On the rear of a motor's shaft, one part has to carry both the rotor of a tacho and a ring magnet that three Hall switches read. Its angle on the shaft is set once everything around it is fitted, working from behind.

Datum: a shoulder on the shaft, z = 0, rearward positive. The shaft is 15.98 mm, as far as z = 50, with a groove 15 mm across at z = 34.5 to 39.5. The tacho rotor (bore 20, outside 48.8, length 16, 150 g) must lie at z = 0.5 to 16.5; its stator, bore 50 mm, ends at z = 16.5. The magnet ring is 50 × 36 × 3 mm, and its rear face belongs at z = 24. A circuit board with a 28 mm hole stands at z = 25.5 to 27.1.

Starting and stopping put about 1 N m on the part. Both rings are glued. 1,500 a year.

Everything here is round and must run true, so I turn it from 11SMnPb30 bar, which cuts cleanly. The 16 mm H7 bore and the tacho's 19.96 mm sleeve are cut in one set-up, because the tacho's gap depends on them.

The tacho rotor stops against a shoulder at z = 16.5. A 1.5 mm step follows, so the 52 mm disc behind it clears the tacho's stator. The disc is 3 mm thick and backs the magnet ring, which is centred on a 35.9 mm pilot and ends 1.5 mm before the board.

A 26 mm hub passes through the board's hole to z = 42. Two M4 set screws, 90° apart at z = 37, can thus be reached behind the board. They press into the shaft's groove, where their marks don't hinder sliding or turning. At 1.5 N m each presses with about 1,900 N, and friction holds some 4 N m.

The part in FreeCAD (millimetres):

```python
"""Magnet wheel."""

import math
import FreeCAD as App
import Part
from FreeCAD import Vector

GLUE = 0.05
TACHO_LENGTH = 16
TACHO_JOURNAL = 20
TRACK_RING = (36, 50, 3)
WHEEL_BORE, WHEEL_D, WHEEL_DISC, WHEEL_HUB_D, WHEEL_LENGTH, WHEEL_NOSE, WHEEL_STEP = 16, 52, 3, 26, 42, 0.5, 1.5
WHEEL_SCREW_AT = 37
WHEEL_SCREWS = (0, 90)
TRACK_AT = WHEEL_NOSE + TACHO_LENGTH + WHEEL_STEP + WHEEL_DISC
SLIDE_FIT = 0.02


def polar(radius, angle):
    return radius * math.cos(math.radians(angle)), radius * math.sin(math.radians(angle))


def outline(points):
    """A closed outline; a third number rounds that corner."""
    corners = [Vector(p[0], 0, p[1]) for p in points]
    path = []
    for k, p in enumerate(points):
        corner = corners[k]
        if len(p) == 2:
            path.append((corner,))
            continue
        back = (corners[k - 1] - corner).normalize()
        on = (corners[(k + 1) % len(corners)] - corner).normalize()
        half = back.getAngle(on) / 2
        reach = p[2] / math.tan(half)
        middle = corner + (back + on).normalize() * (p[2] / math.sin(half) - p[2])
        path.append((corner + back * reach, middle, corner + on * reach))
    edges = []
    for a, b in zip(path, path[1:] + path[:1]):
        if len(a) == 3:
            edges.append(Part.Arc(*a).toShape())
        edges.append(Part.LineSegment(a[-1], b[0]).toShape())
    return Part.Face(Part.Wire(edges))


def turned(points, arc=360):
    """A body of revolution about z from (radius, z) corners."""
    return outline(points).revolve(Vector(0, 0, 0), Vector(0, 0, 1), arc)


WHEEL_SLEEVE, WHEEL_PILOT, WHEEL_SHOULDER = TACHO_JOURNAL / 2 - SLIDE_FIT, TRACK_RING[0] / 2 - GLUE, WHEEL_NOSE + TACHO_LENGTH
WHEEL_FRONT = [(WHEEL_SLEEVE - 0.3, 0), (WHEEL_SLEEVE, 0.5), (WHEEL_SLEEVE, WHEEL_SHOULDER, 0.4), (WHEEL_HUB_D / 2, WHEEL_SHOULDER), (WHEEL_HUB_D / 2, TRACK_AT - WHEEL_DISC, 0.4),
               (WHEEL_D / 2 - 0.3, TRACK_AT - WHEEL_DISC), (WHEEL_D / 2, TRACK_AT - WHEEL_DISC + 0.3)]
WHEEL_BACK = [(WHEEL_HUB_D / 2 - 0.5, WHEEL_LENGTH), (WHEEL_HUB_D / 2, WHEEL_LENGTH - 0.5), (WHEEL_HUB_D / 2, TRACK_AT + TRACK_RING[2], 0.4),
              (WHEEL_PILOT - 0.4, TRACK_AT + TRACK_RING[2]), (WHEEL_PILOT, TRACK_AT + TRACK_RING[2] - 0.4), (WHEEL_PILOT, TRACK_AT, 0.4),
              (WHEEL_D / 2 - 0.3, TRACK_AT), (WHEEL_D / 2, TRACK_AT - 0.3)]
WHEEL_INSIDE = [(WHEEL_BORE / 2 + 0.5, 0), (WHEEL_BORE / 2, 0.5), (WHEEL_BORE / 2, WHEEL_LENGTH)]

wheel = turned(WHEEL_FRONT + WHEEL_BACK[::-1] + WHEEL_INSIDE[::-1])
for angle in WHEEL_SCREWS:
    wheel = wheel.cut(Part.makeCylinder(2, WHEEL_HUB_D, Vector(*polar(WHEEL_BORE / 4, angle), WHEEL_SCREW_AT), Vector(*polar(1, angle), 0)))

result = wheel
Part.show(result)
```
